A 5 ml syringe works a toy excavator's bucket, and this rod joins its rubber piston to a flat link. The barrel's bore is 12.4 mm, with a ring in its mouth that narrows it to 11.9 mm. The piston, 7 mm long, snaps over a knob 6.4 mm across and 2 mm high that starts 3 mm behind the piston's tip, on a 4 mm neck. The link's bar, 4.5 × 2.5 mm, crosses the syringe's axis 76 mm from that tip and must turn in the rod's end. Along the bar there is free room from 1 mm on one side of the axis to 8.8 mm on the other, and the rod must keep the syringe centred there. It pushes with up to 14 N, in water at times; 20,000 a year.

The knob and a cross-bored end on a slim rod suit moulding, and polypropylene stands water and snaps into rubber without harm.

The stem is two crossed ribs, 1.2 mm thick and 11 mm wide, so it passes the barrel's mouth and has no thick places to sink. Near the end it narrows to 8 mm. Even that width, taken over the full length, buckles only at about π² × 1300 × 51 / 76² = 113 N, against 14 N.

The eye's bore is 5.4 mm, because the bar measures 5.15 mm across its corners. Its 1.4 mm wall forms a boss that reaches 0.7 mm to one side and 8.5 mm to the other. This leaves 0.3 mm of play at each end and keeps the syringe in line. The rib that stands along the mould's opening has 0.75 degrees of draft, and the bore widens from the syringe's axis to both ends, so that two core pins can draw.

The model, in build123d:

```python
"""Link plunger. For the bucket: its boss lies on the link's bar, in the free room from LINK_NECK_Y on one side of the syringe's axis to EAR_GAP / 2 on the other."""

from math import radians, tan
from build123d import *

T = 2.5  # modelling plywood
PLAY = 0.3  # side play of a piece that swings between two others
POST_L = 18
BORE = 12.4
BEAD = 0.25  # a ring in the barrel's mouth keeps the piston in
PISTON_L = 7
KNOB = [(0, 3), (3.2, 3), (3.2, 5), (2, 5), (2, PISTON_L)]  # the piston snaps over this end of the plunger
STEM_W = 11
STEM_T = 1.2
NECK_W = 8
NECK_L = 12
NECK_RAMP = 4
LINK_PLUNGER_L = 76
EYE_R, EYE_WALL, EYE_FREE, EYE_LEAD_IN = 4, 1.4, 6, 0.5  # the plunger ends in an eye with a boss
STEM_DRAFT = 0.75
STICK_GAP = POST_L - 2 * T - 1
LINK_EYE_HOLE = 5.4
LINK_NECK_Y = 1
EAR_GAP = STICK_GAP + 2 * T + 2 * PLAY


def holes(places, d):
    with Locations(*places):
        Circle(d / 2, mode=Mode.SUBTRACT)


def plunger_head(draft):
    """Half the section of the knob and of the disc behind the piston."""
    disc, slope = BORE / 2 - 2 * BEAD, tan(radians(draft))
    (_, nose), (knob, _), *neck = KNOB
    back = PISTON_L + STEM_T
    return Polygon((0, nose), (knob, nose + slope * knob), *neck, (disc, PISTON_L + slope * disc), (disc, back), (0, back + slope * disc), align=None)


def plunger_rib(end):
    """One of the stem's two crossed ribs, which narrows toward its end."""
    side = [(STEM_W / 2, PISTON_L + STEM_T / 2), (STEM_W / 2, end - NECK_L - NECK_RAMP), (NECK_W / 2, end - NECK_L), (NECK_W / 2, end)]
    return Polygon(*side, *[(-x, z) for x, z in side[::-1]], align=None)


length = LINK_PLUNGER_L
hole = LINK_EYE_HOLE
reach = (LINK_NECK_Y - PLAY, EAR_GAP / 2 - PLAY)

slope, root, boss = tan(radians(STEM_DRAFT)), STEM_T / 2, hole / 2 + EYE_WALL
edge, rib_end, free = root - slope * STEM_W / 2, length - (hole + EYE_WALL) / 2, length - EYE_FREE
with BuildPart() as plunger:
    with BuildSketch() as cross:  # the rib along y, with its draft and its rounded roots
        Polygon((root, 0), (edge, STEM_W / 2), (-edge, STEM_W / 2), (-root, 0), (-edge, -STEM_W / 2), (edge, -STEM_W / 2), align=None)
        Rectangle(NECK_W, STEM_T)
        fillet(cross.vertices().sort_by_distance((0, 0, 0))[:4], STEM_T / 4)
    extrude(amount=rib_end)
    with BuildSketch(Plane.YZ):  # it runs into the boss, and slopes away where there is none
        plunger_rib(length)
        for side, far in zip((-1, 1), reach):
            if far < NECK_W / 2:
                Polygon((0, length), (0, free + root), (side * STEM_W, free + root - STEM_W), (side * STEM_W, length), align=None, mode=Mode.SUBTRACT)
    extrude(amount=STEM_T, both=True, mode=Mode.INTERSECT)
    with BuildSketch(Plane.XZ):
        plunger_head(STEM_DRAFT)
    revolve(axis=Axis.Z)
    with BuildSketch(Plane.XZ):
        plunger_rib(length)
        with Locations((0, length)):
            Circle(EYE_R)
        holes([(0, length)], hole + EYE_WALL)
    extrude(amount=root, both=True)
    with BuildSketch(Plane.XY.offset(length)):  # the boss, with a lead-in at each end
        ends = []
        for side, far in zip((-1, 1), reach):
            lead, bore = min(EYE_LEAD_IN, far / 2), hole / 2 + slope * far
            ends.append([(bore, side * (far - lead)), (bore + lead, side * far), (boss - slope * far, side * far)])
        Polygon((hole / 2, 0), *ends[0], (boss, 0), *ends[1][::-1], align=None)
    revolve(axis=Axis((0, 0, length), (0, 1, 0)))

result = plunger.part
```
